Design the 704 mm long frame of a belt-driven linear axis, 65 mm wide and 64 mm high. Heights count from the bench.

- Pulley housings, 52.9 wide and 65 long, fill each end from height 12 to the top. The belt pulls each inward with up to 2,000 N.
- Pulley axes: height 36, 32.5 from each end. Bearings 37 across enter through the side walls.
- The returning belt, 22 wide, runs at heights 11.2 to 14.8; pulley flanges, 25.4 over both, reach down to 10.5.
- A guide rail, 15 wide and 570 long, stands at height 25 on M4 screws at 60 pitch, held by a nut strip 9.5 x 5. It must be straight.
- The carriage's neck, 36 wide, and its belt clamps, 38 wide, pass through the top. Its table runs at height 65.
- Bench clamps hook 2.5 into each side, bearing down at height 14.8, anywhere between the housings.
- At one pulley the drive mount's pad, 58 long and 44 high, passes a side wall and seats on the housing. Its four M4 screws, 50 apart along and 32 up, go in through the opposite wall, heads 7 across.
- Side covers close the other three bearing holes, each on four M4 screws, 28 apart along and 38 up.
- Three sensors and their socket, 10 across, sit inside the wall on the drive mount's side, on M3 screws. A flag 26 long, 31 from the carriage's middle toward the undriven pulley, trips them; the stroke is 350.
- A cover on each end has two M4 screws into the frame, at height 6 and 51 apart.

Indoor use, 400 a year.

Nearly everything here runs the full length, so the section does the work: a 6063 extrusion, sawn, milled and anodised. It has a 40 mm opening above, which leaves 1 mm beside the belt clamps. Below lies a closed passage 28 wide, from height 8 to 15.8, that clears belt and flanges. A T-shaped channel under the rail holds the nut strip, and a slot 2.7 deep in each side takes the bench clamps.

Milling is kept for what an extrusion cannot hold. The plinth comes at height 26, and a seat 15.3 wide is cut into it down to 25; the rail is pressed against one flank, which makes it straight.

Each end has a pocket 53 wide, with its floor at 12 and walls of 2 to 6 mm left beside it. The housing bears on the pocket's inner end, so most of the belt pull goes into the section and not into screws. Three wall holes of 37.5 mm, and at the fourth bearing the drive mount's window of 58.5 x 44.5, let the bearings through without locating them.

CAD program (build123d, mm):

```python
"""Base profile. z counts from the bench and y from mid-length, with the drive's pulley at -y; x points to the drive mount."""

from build123d import *

BODY_W, PROFILE_L, BEVEL = 65, 704, 4
BODY_H, AXIS_Z = 64, 36
OPENING_W, LIP_T, LIP_BEVEL = 40, 4, 1
WALL_X, SHOULDER_X, SHOULDER_Z, LEDGE_X, LEDGE_Z = 30.4, 26, 50.3, 28, 35.4
FLOOR_Z, PLINTH_W, PLINTH_Z, RIB_X, RIB_Z = 23.3, 27, 26, 17, 27
RETURN_W, RETURN_Z = 28, (8, 15.8)  # passage for the belt's return run
VOID_X, VOID_Z = (16.5, 26), (10.5, 20.8)
NUT_NECK, NUT_W, NUT_Z = 4.6, 10.6, (17.4, 23)  # channel for the rail's nut strip
HOOK_Z, HOOK_DEPTH = (14.8, 18.3), 2.7  # side slot for the mounting clamps
GROOVE_Z, GROOVE_H, GROOVE_DEPTH = 30.5, 6.4, 2.5  # side groove for the sensor screws
SIDE_SLOT_Z, SIDE_SLOT = 55, (3.4, 1.5, 6, 3.9)  # T-slot for DIN 562 M3 square nuts, 5.5 x 1.8: neck, lip, width, depth
GATE_Y, GATE_L, GATE_R = 275, 9, 1.2  # where those nuts drop in
FOOT_SLOT_X, FOOT_SLOT = 12, (5.5, 1.8, 8.5, 5.5)  # T-slot for DIN 562 M5 square nuts
POCKET_W, POCKET_L, POCKET_R, POCKET_Z = 53, 65, 6, 12
PULLEY_Y = (PROFILE_L - POCKET_L) / 2
WALL_BORE = 37.5  # passes the bearings and clears the spigots, which centre in the housings
WALL_CUT = (BODY_W - POCKET_W) / 2 + 1  # through a pocket's wall
END_PORT = (25.5, 6)
END_THREAD = 11
TAP_DRILL = {3: 2.5, 4: 3.3, 5: 4.2, 6: 5}
CLEAR = {3: 3.4, 4: 4.5, 5: 5.5}
ACCESS_D = 7.5
LEAD_IN = 0.5
COVER_SCREWS = (38, 28)
PAD = (44, 58)
PAD_R = 6.5
PAD_PLAY = 0.25
MOUNT_SCREWS = (32, 50)
RAIL_W = 15
RAIL_Z = 25
RAIL_ROOM = 0.3  # the rail lies against the seat's -x flank, and has this room at the other
RAIL_SEAT = (-RAIL_W / 2, RAIL_W / 2 + RAIL_ROOM)
BLOCK_Y = 31
STROKE = 350
ADJUST_L = 24
FLAG_L = 26
TRIP = STROKE / 2 + 1.5 + FLAG_L / 2  # the limits trip 1.5 past the stroke
SENSOR_Y = (BLOCK_Y - TRIP, -90, BLOCK_Y + TRIP)  # near limit, home, far limit
SOCKET_Y, SOCKET_Z, SOCKET_D, SOCKET_PLAY = -270, 42.5, 10, 0.2
JUNCTION_HOLES = 16
HIGH = (Align.CENTER, Align.CENTER, Align.MAX)
SIDES = (1, -1)
COVERS = ((-PULLEY_Y, -1), (PULLEY_Y, 1), (PULLEY_Y, -1))  # the y and the side of each cover


def facing(way, *points):
    """Places whose z points out of a face."""
    return Locations(*[Plane(origin=p, z_dir=way) for p in points])


def window(x, y, radius=0):
    """A rectangle between two x and two y."""
    with BuildSketch() as shape:
        with Locations((sum(x) / 2, sum(y) / 2)):
            Rectangle(abs(x[1] - x[0]), abs(y[1] - y[0]))
        if radius:
            fillet(shape.vertices(), radius)
    return shape.sketch


def slab(x, y, z):
    """A box between two x, two y and two z."""
    with BuildPart() as box:
        with Locations((sum(x) / 2, sum(y) / 2, sum(z) / 2)):
            Box(abs(x[1] - x[0]), abs(y[1] - y[0]), abs(z[1] - z[0]))
    return box.part


def both_sides(half):
    """An outline from its right half."""
    return [*half, *[(-x, z) for x, z in reversed(half) if x]]


def t_slot(neck, lip, width, depth):
    """Its mouth at the origin, cut toward +y."""
    with BuildSketch() as slot:
        Polygon(*both_sides([(neck / 2, 0), (neck / 2, lip), (width / 2, lip), (width / 2, depth)]), align=None)
        fillet(slot.vertices().filter_by(lambda v: abs(v.X) > neck / 2 + 0.1), 0.4)
    return slot.sketch


def body_outline():
    with BuildSketch() as outline:
        Rectangle(BODY_W, BODY_H, align=(Align.CENTER, Align.MIN))
        chamfer(outline.vertices().group_by(Axis.Y)[-1], BEVEL)
        fillet(outline.vertices().group_by(Axis.Y)[0], 1)
    return outline.sketch


def corners(size):
    return [(a * size[0] / 2, b * size[1] / 2) for b in SIDES for a in SIDES]


def profile_section():
    lip, under = OPENING_W / 2, BODY_H - LIP_T
    chamber = [(PLINTH_W / 2 - 1, PLINTH_Z), (PLINTH_W / 2, PLINTH_Z - 1), (PLINTH_W / 2, FLOOR_Z), (RIB_X, FLOOR_Z), (RIB_X, RIB_Z - 1),
               (RIB_X + 1, RIB_Z), (lip, RIB_Z), (lip, FLOOR_Z), (LEDGE_X, FLOOR_Z), (LEDGE_X, LEDGE_Z), (WALL_X, LEDGE_Z), (WALL_X, SHOULDER_Z),
               (SHOULDER_X, SHOULDER_Z), (SHOULDER_X, under), (lip, under), (lip, BODY_H - LIP_BEVEL), (lip + LIP_BEVEL, BODY_H)]
    with BuildSketch() as section:
        add(body_outline())
        Polygon(*both_sides(chamber), align=None, mode=Mode.SUBTRACT)
        fillet(section.vertices().filter_by(lambda v: lip - 0.1 < abs(v.X) < WALL_X + 0.1 and FLOOR_Z - 0.1 < v.Y < under + 0.1), 0.5)
        add(window((-RETURN_W / 2, RETURN_W / 2), RETURN_Z, 1), mode=Mode.SUBTRACT)
        with Locations((0, PLINTH_Z)):
            add(t_slot(NUT_NECK, PLINTH_Z - NUT_Z[1], NUT_W, PLINTH_Z - NUT_Z[0]), rotation=180, mode=Mode.SUBTRACT)
        for side in SIDES:
            face = side * BODY_W / 2
            add(window([side * x for x in VOID_X], VOID_Z, 1.5), mode=Mode.SUBTRACT)
            add(window((face - HOOK_DEPTH, face + HOOK_DEPTH), HOOK_Z, 0.4), mode=Mode.SUBTRACT)
            add(window((face - GROOVE_DEPTH, face + GROOVE_DEPTH), (GROOVE_Z - GROOVE_H / 2, GROOVE_Z + GROOVE_H / 2), 0.4), mode=Mode.SUBTRACT)
            with Locations((face, SIDE_SLOT_Z)):
                add(t_slot(*SIDE_SLOT), rotation=side * 90, mode=Mode.SUBTRACT)
            with Locations((side * FOOT_SLOT_X, 0)):
                add(t_slot(*FOOT_SLOT), mode=Mode.SUBTRACT)
            with Locations((side * END_PORT[0], END_PORT[1])):
                Circle(TAP_DRILL[4] / 2, mode=Mode.SUBTRACT)
    return section.sketch


with BuildPart() as profile:
    with BuildSketch(Plane.XZ):
        add(profile_section())
    extrude(amount=PROFILE_L / 2, both=True)
    # pockets for the pulley housings, open to the ends
    with BuildSketch(Plane.XY.offset(POCKET_Z)):
        for end in SIDES:
            add(window((-POCKET_W / 2, POCKET_W / 2), (end * (PULLEY_Y - POCKET_L / 2), end * (PULLEY_Y + POCKET_L)), POCKET_R))
    extrude(amount=BODY_H, mode=Mode.SUBTRACT)
    # seat for the rail, with its datum flank on the -x side
    add(slab(RAIL_SEAT, (-PROFILE_L / 2, PROFILE_L / 2), (RAIL_Z, PLINTH_Z)), mode=Mode.SUBTRACT)
    # the covers' spigots and screws pass the walls
    for y, side in COVERS:
        with facing((side, 0, 0), (side * BODY_W / 2, y, AXIS_Z)):
            Hole(WALL_BORE / 2, WALL_CUT)
            Cone(WALL_BORE / 2 - LEAD_IN, WALL_BORE / 2 + LEAD_IN, 2 * LEAD_IN, align=HIGH, mode=Mode.SUBTRACT)
        with facing((side, 0, 0), *[(side * BODY_W / 2, y + along, AXIS_Z + up) for up, along in corners(COVER_SCREWS)]):
            Hole(CLEAR[4] / 2, WALL_CUT)
    # window for the drive mount's pad, and across from it the way in for the mount's screws
    with BuildSketch(Plane.YZ.offset(BODY_W / 2 - WALL_CUT)):
        with Locations((-PULLEY_Y, AXIS_Z)):
            RectangleRounded(PAD[1] + 2 * PAD_PLAY, PAD[0] + 2 * PAD_PLAY, PAD_R)
    extrude(amount=BODY_W / 2, mode=Mode.SUBTRACT)
    with facing((-1, 0, 0), *[(-BODY_W / 2, along - PULLEY_Y, AXIS_Z + up) for up, along in corners(MOUNT_SCREWS)]):
        Hole(ACCESS_D / 2, WALL_CUT)
    # a gate through the lips of each side slot
    for side in SIDES:
        with BuildSketch(Plane.YZ.offset(side * BODY_W / 2)):
            with Locations((GATE_Y, SIDE_SLOT_Z)):
                RectangleRounded(GATE_L, SIDE_SLOT[2], GATE_R)
        extrude(amount=-side * (SIDE_SLOT[1] + 0.5), mode=Mode.SUBTRACT)
    # slots in which the sensors are set, and the holes for their socket and its screws
    with BuildSketch(Plane.YZ.offset(LEDGE_X - 1)):
        with Locations(*[(y, GROOVE_Z) for y in SENSOR_Y]):
            SlotCenterToCenter(ADJUST_L, CLEAR[3])
        with Locations((SOCKET_Y, SOCKET_Z)):
            Circle((SOCKET_D + SOCKET_PLAY) / 2)
        with Locations((SOCKET_Y, GROOVE_Z)), GridLocations(JUNCTION_HOLES, 0, 2, 1):
            Circle(CLEAR[3] / 2)
    extrude(amount=BODY_W / 2, mode=Mode.SUBTRACT)
    for end in SIDES:
        with facing((0, end, 0), *[(side * END_PORT[0], end * PROFILE_L / 2, END_PORT[1]) for side in SIDES]):
            Hole(2, END_THREAD)

result = profile.part
```
